The two clamps on a transformer's bottom yoke bow apart in the middle. Design the tension member that passes under the yoke and ties them together there.

Take the yoke's centre as datum, y across the stack and z away from the limbs. At each side is a steel bar, 14 mm in diameter, with its axis at y = ±103, z = 48.9 mm. Two M8 studs leave each bar at x = ±36 and pull it outward. Between the bars the member lies on a pressboard liner: flat at z = 59 out to y = ±56.5, then rounded at 59 mm radius.

The pull is 3.1 kN, steady for the life of the transformer. The bars are earthed and must not gain a path to the yoke's sheets, even if the liner wears. It works in oil at up to 105 °C; 500 a year.

Steel would carry the pull easily, but one worn spot in the liner would join the sheets to the bars. Glass tape with resin insulates by itself, so that is the material.

The strap is an endless band wound flat round both bars, soaked in resin and cured on a form over its liner. The tape itself runs round each bar, so the pull does not hang on a glued or clamped end. Two plies, each 0.8 mm thick and 48 mm wide, share the load: 3,100 / (2 x 0.8 x 48) = 40 MPa.

The width is set by the studs. Their inner sides are 64 mm apart, so the band passes between them with 8 mm to spare on each side. The inner ply follows the liner round the shoulder before it runs to the bar, while the outer ply leaves earlier. Over the yoke they are drawn 0.3 mm apart.

CAD program (FreeCAD, mm):

```python
"""Lower strap."""

import FreeCAD as App
import Part
from FreeCAD import Vector
from math import acos, atan2, cos, degrees, hypot, radians, sin

PACKETS = [(115, 110), (105, 155), (95, 175), (85, 190), (75, 200), (60, 215)]  # sheet width, depth over the packets
CORE_W, CORE_D = PACKETS[0][0], PACKETS[-1][1]
STRIP_T = 1
PLATE_T = 4
CLAMP_H = 50
BRACKET_T = 4
BRACKET_Y = 10
LEAN = 15  # the studs' bracket leans by this angle, so that its back faces the strap's pull
STUD_D = 8
STUD_Z = 18
BAR_D = 14
TAKE_UP = 6  # free thread between the bar and the stop nuts, which limit the pull and hold the studs square
LINER_T = 1.5
LINER_FLAT = 113
STRAP_W, STRAP_PLY, STRAP_GAP = 48, 0.8, 0.3  # over the yoke the two plies are drawn with a small gap between them
THIN_H = {8: 4, 12: 6}
BOARD_T = STRIP_T + PLATE_T
WEB_Y = CORE_D / 2 + BOARD_T
STRAP_R = CORE_W / 2 + LINER_T + STRAP_PLY  # over the lower ply, from the centre of the yoke's shoulder
BRACKET_PLACE = (App.Placement(Vector(0, -BRACKET_Y, CLAMP_H / 2), App.Rotation(Vector(1, 0, 0), LEAN))
                 * App.Placement(Vector(0, 2 * BRACKET_T, 0), App.Rotation()))  # on its clamp
BAR_PLACE = BRACKET_PLACE.multVec(Vector(0, THIN_H[STUD_D] + TAKE_UP + BAR_D / 2, STUD_Z))


def shoulder(radius, angle, centre=Vector(-STRAP_W / 2, LINER_FLAT / 2, 0)):
    """A point round the yoke's shoulder, at an angle from upright."""
    return centre + Vector(0, radius * sin(radians(angle)), radius * cos(radians(angle)))


lift = 0

eye = Vector(-STRAP_W / 2, WEB_Y - BAR_PLACE.y, lift + BAR_PLACE.z)
out, up = eye.y - LINER_FLAT / 2, eye.z
wrap, leaves = [degrees(atan2(out, up) - acos(radius / hypot(out, up)))  # where the plies lift off the shoulder
                for radius in (STRAP_R + BAR_D / 2, STRAP_R + STRAP_GAP - BAR_D / 2)]

solids = []
for ply in (STRAP_PLY, 0):
    loop = BAR_D / 2 + ply
    below, above = shoulder(-loop, wrap, eye), shoulder(loop, leaves, eye)
    lower, upper = STRAP_R - ply, STRAP_R + STRAP_GAP + ply
    curves = [
        Part.LineSegment(Vector(-STRAP_W / 2, 0, lower), shoulder(lower, 0)),
        Part.Arc(shoulder(lower, 0), shoulder(lower, wrap / 2), shoulder(lower, wrap)),
        Part.LineSegment(shoulder(lower, wrap), below),
        Part.Arc(below, shoulder(loop, 90, eye), above),
        Part.LineSegment(above, shoulder(upper, leaves)),
        Part.Arc(shoulder(upper, leaves), shoulder(upper, leaves / 2), shoulder(upper, 0)),
        Part.LineSegment(shoulder(upper, 0), Vector(-STRAP_W / 2, 0, upper)),
    ]
    half = [curve.toShape() for curve in curves]
    other_half = [edge.mirror(Vector(0, 0, 0), Vector(0, 1, 0)) for edge in reversed(half)]
    profile = Part.Face(Part.Wire(half + other_half))
    solids.append(profile.extrude(Vector(STRAP_W, 0, 0)))

strap = solids[0].cut(solids[1]).removeSplitter()

result = strap
Part.show(result)
```
